The robot's face is a dark curved pane with two glowing eyes. It hides a circuit board and the screws behind it, and a fitter pulls it off with a suction cup.

Zero is on the pane's front, midway between the eyes; x runs sideways and z up along the pane. The front has a radius of 700 mm about an axis along z. It lies in a recess with round corners, about 262 mm wide at the bottom and 287 at the top, from z = -55 to 65.5. Leave a gap all round.

Two eye lenses are bonded in at x = ±71.5, z = 0. Each is 47 × 75 mm with 17 mm corner radii and leans 5 degrees, its top outward. Their faces stand 2.1 mm ahead of their flanges and must end flush with the pane. Two ribs with magnets are bonded to the back at x = ±112.

Indoors, wiped with detergent. 300 a year.

The lenses settle the thickness: their faces stand 2.1 mm proud of the flanges, so a 2 mm pane with 0.1 mm of adhesive behind it makes them flush. I use dark acrylic, which hides the board and bonds well all round the lenses.

It is laser-cut flat and then bent hot over a form of 698 mm radius, which gives the front its 700. Bent cold, the sheet would keep trying to straighten, and would work against the magnets and the glue for its whole life. The outline is cut before bending, so its edges end up square to the curved face.

The pane is about 260 mm wide at the bottom, 286 at the top and 118 high, with 11 mm corners. That leaves a gap all round in the recess. The eye openings are 0.3 mm larger than the lenses all round, for the adhesive. About 15 mm of sheet remain below each eye and 27 above, and the wide outer fields give room for the ribs.

CAD program (FreeCAD, mm):

```python
"""Window."""

import math
import FreeCAD as App
import Part
from FreeCAD import Vector

SIDES = (1, -1)  # left, right
FACE_CROWN = 700
WINDOW_Z = (499, 622)
WINDOW_HALF = (132, 146)
WINDOW_T = 2
EYE_X = 71.5
EYE_Z = 556
EYE = (47, 75)
EYE_TILT = 5


def outline(points, radius, y):
    """A closed outline with rounded corners, on the upright plane at y."""
    corners, edges = [], []
    for a, b, c in zip(points[-1:] + points, points, points[1:] + points[:1]):
        here = Vector(b[0], y, b[1])
        u, v = [(Vector(q[0], y, q[1]) - here).normalize() for q in (a, c)]
        half = u.getAngle(v) / 2
        reach = radius / math.tan(half)
        middle = (u + v).normalize() * (radius / math.sin(half) - radius)
        corners.append([here + u * reach, here + middle, here + v * reach])
    for this, following in zip(corners, corners[1:] + corners[:1]):
        edges.append(Part.Arc(*this).toShape())
        edges.append(Part.LineSegment(this[-1], following[0]).toShape())
    return Part.Wire(edges)


def oblong(x0, x1, y0, y1):
    return [(x0, y0), (x1, y0), (x1, y1), (x0, y1)]


def inset(points, by):
    """The counter-clockwise polygon with every side moved in."""
    out = []
    for a, b, c in zip(points[-1:] + points, points, points[1:] + points[:1]):
        u = Vector(b[0] - a[0], b[1] - a[1], 0).normalize()
        v = Vector(c[0] - b[0], c[1] - b[1], 0).normalize()
        k = by / (1 + u.dot(v))
        out.append((b[0] - (u.y + v.y) * k, b[1] + (u.x + v.x) * k))
    return out


def window_rim():
    (low, high), (narrow, wide) = WINDOW_Z, WINDOW_HALF
    return [(-narrow, low), (narrow, low), (wide, high), (-wide, high)]


def behind_window(depth):
    return Part.makeCylinder(FACE_CROWN - depth, 300, Vector(0, FACE_CROWN, -150))


def eye(size, by=0, side=1):
    """An eye's outline, drawn back from ahead of the window."""
    points = oblong(-size[0] / 2 - by, size[0] / 2 + by, -size[1] / 2 - by, size[1] / 2 + by)
    solid = Part.Face(outline(points, size[0] * 0.36 + by, -2)).extrude(Vector(0, 50, 0))
    place = App.Placement(Vector(side * EYE_X, 0, 0), App.Rotation(Vector(0, 1, 0), side * EYE_TILT))
    return solid.transformed(place.toMatrix())


rim = [(x, z + 1.5 - EYE_Z) for x, z in inset(window_rim(), 2.6)]


def edge(depth):
    # square to the bent sheet
    return outline([(x * (FACE_CROWN - depth) / (FACE_CROWN - 14), z) for x, z in rim], 11, depth)


sheet = behind_window(0).cut(behind_window(WINDOW_T))
p = sheet.common(Part.makeLoft([edge(-5), edge(25)], True, True))
for s in SIDES:
    p = p.cut(eye(EYE, 0.3, side=s))

result = p
Part.show(result)
```
